- Job: outer shell of an ion source inside a vacuum chamber. It ties front to back, screens a 1.8 MHz coil and is earthed.
- Datum: source axis, and the shell's rear edge as height 0.
- Must pass a 254 mm port.
- Inside are two steel rings 241.7 mm across, at heights 9 to 22 and 235 to 245. Each has eight radial M2.5 threads, at 22.5° + 45° steps, at heights 12 and 240.
- Ten brackets of the same radius: pairs of M2.5 threads 7.5° to each side of 90°, 162°, 234°, 306° and 18°, at heights 63 and 202.
- A front plate's lip, 246 mm across, has its underside at 249.
- The closed space between heights 23 and 53 must pump out.
- A locating pin at 270° needs a mark outside.
- Load: the 13 kg source, held by the rear ring in any attitude. Runs near 220 °C.
- 120 a year.

A shell that carries 13 kg and needs no forming tool can be rolled from 304L sheet and welded along one seam. At 246 mm across it clears the port by 4 mm all round.

The wall is 2 mm because 36 countersunk M2.5 screws must sit flush. Each countersink goes about 1.4 mm deep and leaves 0.6 mm under the head. Held level, the source puts roughly 130 N × 130 mm = 17 Nm on the rear ring. Its eight screws share that at about 2 × 17,000 / (8 × 121) = 35 N for the worst one.

The shell is 248.5 mm long and stops 0.5 mm short of the front plate's lip, so the plate seats on its ring and not on the sheet edge. Eight 9 mm holes at height 28 vent the rear space just in front of the rear ring. A 2 mm hole at 270° marks the pin.

The model, in FreeCAD:

```python
"""Shroud."""

import FreeCAD as App
import Part
from FreeCAD import Vector


def spaced(count, first):
    return [first + 360 * i / count for i in range(count)]


CLEAR = {2.5: 2.9, 3: 3.4, 4: 4.5, 5: 5.5}
SINK = {2.5: 5.6, 3: 6.72, 4: 8.96}
BODY_R, BODY_H = 123, 251
WALL = 2
INNER_R = BODY_R - WALL
HEAD_R = BODY_R - 0.05
RIM_ANGLES = spaced(8, 22.5)
SEAT_SCREW_Z, BASE_SCREW_Z = 240, 12
VENT_D, VENT_Z = 9, 28
INDEX_D, INDEX_Z = 2, 245.5
COMB_ANGLES, PAIR_ANGLE = spaced(5, 90), 7.5
BRACKET_ZS = (63, 202)
SHROUD_SCREW = 2.5
SHROUD_SCREWS = [(a, z) for z in (BASE_SCREW_Z, SEAT_SCREW_Z) for a in RIM_ANGLES] + [
    (a + side * PAIR_ANGLE, z) for z in BRACKET_ZS for a in COMB_ANGLES for side in (-1, 1)]
LIP_T = 2
LIP_GAP = 0.5
SHROUD_H = BODY_H - LIP_T - LIP_GAP
PIN_ANGLE = 270


def polar(r, angle, z=0):
    turn = App.Placement(Vector(0, 0, 0), App.Rotation(Vector(0, 0, 1), angle))
    return turn * App.Placement(Vector(r, 0, z), App.Rotation())


def radial(r, angle, z):
    """A place whose +z points away from the axis."""
    return polar(r, angle, z) * App.Placement(Vector(0, 0, 0), App.Rotation(Vector(0, 1, 0), 90))


def countersunk(size, depth):
    sink_r = SINK[size] / 2
    shank = Part.makeCylinder(CLEAR[size] / 2, depth, Vector(0, 0, -depth))
    cone = Part.makeCone(0, sink_r, sink_r, Vector(0, 0, -sink_r))  # 90 degrees
    head = Part.makeCylinder(sink_r, depth)
    return shank.multiFuse([cone, head]).removeSplitter()


def hole(diameter, depth):
    return Part.makeCylinder(diameter / 2, 2 * depth, Vector(0, 0, -depth))


def make_tube(outside, bore, length):
    return Part.makeCylinder(outside / 2, length).cut(Part.makeCylinder(bore / 2, length))


shroud = make_tube(2 * BODY_R, 2 * INNER_R, SHROUD_H)  # rolled, TIG welded along a seam at 135°, clear of all holes, planished and rounded up

screw = countersunk(SHROUD_SCREW, 2 * WALL)
vent = hole(VENT_D, 2 * WALL)
index = hole(INDEX_D, 2 * WALL)

cuts = [screw.transformed(radial(HEAD_R, a, z).toMatrix()) for a, z in SHROUD_SCREWS]
cuts += [vent.transformed(radial(BODY_R, a, VENT_Z).toMatrix()) for a in RIM_ANGLES]
cuts.append(index.transformed(radial(BODY_R, PIN_ANGLE, INDEX_Z).toMatrix()))  # marks the locating pin

result = shroud.cut(cuts)
Part.show(result)
```
